A touch panel sits in the back of a robot's plastic torso. Its bezel rests on the outside, over a foam gasket, and we want no screws to show. Design what holds it from inside.

Depths are from the wall's outer face, the rest from the panel's centre. The wall is 3 mm thick with a cut-out of 192 x 138 mm. The panel's body is 191 x 137 mm and reaches 30 mm deep. Its flat back has two M4 threads at 75 mm left and right, on the centre line. Its cable leaves 45 mm below centre. A steel column stands 85 mm deep.

Someone may drag the robot by the bezel, so reckon with 100 N outward. Quantity: 100 a year, one for each robot.

The panel has threads in its back and the wall has a firm inner face round the cut-out, so a bridge between the two pulls the bezel against its gasket with nothing visible outside.

It is a shallow U of 1.5 mm mild steel, laser-cut, folded twice and zinc plated. The web lies on the panel's back and takes two M4 screws through 4.5 mm holes. The legs reach forward to the wall. They stand 196.5 mm apart inside, which clears the panel's body by almost 3 mm a side and lands them on the wall just outside the cut-out.

The strip is 40 mm wide, so it ends 20 mm below centre and leaves the cable free.

A hand drags at one edge of the bezel, so one leg may bear about all of the 100 N, at 24 mm from its screw. Over the 13.3 mm³ left beside the hole that gives 180 MPa, against a yield of 235 MPa. A pull in the middle gives half as much.

The model, in CadQuery:

```python
"""Screen clamp. Draws the touch panel against the back of the torso.

The panel's centre is at x = 0, z = 1172, and the wall's outer face at y = 115; y points out of the torso and z up.
"""

import cadquery as cq

TORSO_WALL = 3
BACK_Y = 115
SCREEN_Z = 1172
SCREEN_CUT = (192, 138)
SCREEN_DEPTH = 30
SCREEN_SCREW_X, CLAMP_T = 75, 1.5
CLEAR = {3: 3.4, 3.5: 4, 4: 4.5, 5: 5.5, 6: 6.6}  # clearance holes
SIDES = (1, -1)


def block(half_width, front, back, radius):
    """A block 40 high from y = front to y = back, its two upright front edges rounded."""
    return (
        cq.Workplane("XY", origin=(0, front, SCREEN_Z))
        .box(2 * half_width, back - front, 40, centered=(True, False, True))
        .edges("|Z and <Y")
        .fillet(radius)
    )


leg, web, wall = SCREEN_CUT[0] / 2 + 3, BACK_Y - SCREEN_DEPTH - CLAMP_T / 2, BACK_Y - TORSO_WALL

# a sheet folded square; leg and web lie on its middle line, and the inside radius is one thickness
outside = block(leg + CLAMP_T / 2, web - CLAMP_T / 2, wall, 2 * CLAMP_T)
inside = block(leg - CLAMP_T / 2, web + CLAMP_T / 2, wall, CLAMP_T)

holes = (
    cq.Workplane("XZ", origin=(0, web, SCREEN_Z))
    .pushPoints([(s * SCREEN_SCREW_X, 0) for s in SIDES])
    .circle(CLEAR[4] / 2)
    .extrude(12, both=True)
)

clamp = outside.cut(inside).cut(holes)

result = clamp
```
